Two small lead screw slides in an analyzer, one lifting a probe and one driving a syringe, need the same part to hold their motor square to the slide's back plate. Datum: the lead screw's axis.

- Motor: 42.3 mm square face, 22 mm pilot 2 mm high, four M3 threads on a 31 mm square. The 8 mm screw passes through.
- Back plate: 6.35 mm thick, front face 22 mm behind the axis. Its end is milled square and has M3 threads 15 mm either side of the axis, in the middle of its thickness.
- Thrust along the screw: up to 60 N in either direction.
- One of them travels with the probe, so mass counts.
- Dry, but near liquids.
- Yearly need: 600.

This is a short bracket loaded by screw thrust, and a flat plate does it: 42 x 49.35 mm, laser-cut from 6.35 mm 6061-T6, tumbled and anodised. No bend is involved, so squareness comes straight from the back plate's milled end, which the shelf covers over its full thickness.

At the back plate's face 60 N acts on a 22 mm lever. Over a section modulus of 42 x 6.35²/6 = 282 mm³ that is under 5 MPa, so the thickness serves stiffness more than strength. The screws are the tighter point: when thrust pries the shelf up about its rear edge, each M3 sees 60 x 28.35/3.175/2, about 270 N, well within its reach.

A 22.2 mm hole centres the motor by its pilot. Four 3.4 mm holes take its screws and two more the back plate's. Those two leave only 3.175 - 1.7, about 1.5 mm, to the rear edge, too thin a web to laser-cut in 6.35 mm plate, so they are drilled after the outline is cut. The shelf is no wider than the motor, which keeps the moving one light.

The model, in FreeCAD:

```python
"""Motor shelf. Its origin is on the lead screw; x runs across the guide and y out of the back plate."""

import FreeCAD as App
import Part
from FreeCAD import Vector

PLATE_T = 6.35
FREE3 = 3.4
MOTOR = {17: dict(pitch=31)}  # NEMA 17 face
PILOT_HOLE = 22.2
LEAD_AT = (-26, 22)
SHELF_SCREWS = (-41, -11)


def grid(dx, dy, centre=(0, 0)):
    return [(centre[0] + sx * dx / 2, centre[1] + sy * dy / 2) for sx in (-1, 1) for sy in (-1, 1)]


def panel(xs, ys, radius):
    """A plate below the XY plane, its corners rounded by radius."""
    plate = Part.makeBox(xs[1] - xs[0], ys[1] - ys[0], PLATE_T, Vector(xs[0], ys[0], -PLATE_T))
    upright = [e for e in plate.Edges if e.BoundBox.ZLength > PLATE_T / 2]
    return plate.makeFillet(radius, upright)


def holes(points, d, depth=20):
    """Holes that enter at the XY plane, against its normal."""
    return [Part.makeCylinder(d / 2, depth, Vector(px, py, 0), Vector(0, 0, -1)) for px, py in points]


def motor_holes(size, centre=(0, 0)):
    return grid(MOTOR[size]["pitch"], MOTOR[size]["pitch"], centre)


def motor_seat(centre, size=17):
    return holes([centre], PILOT_HOLE) + holes(motor_holes(size, centre), FREE3)


y, h = LEAD_AT
shelf = panel((-21, 21), (-h - PLATE_T, 21), 2)
shelf = shelf.cut(motor_seat((0, 0)))
shelf = shelf.cut(holes([(s - y, -h - PLATE_T / 2) for s in SHELF_SCREWS], FREE3))

result = shelf
Part.show(result)
```
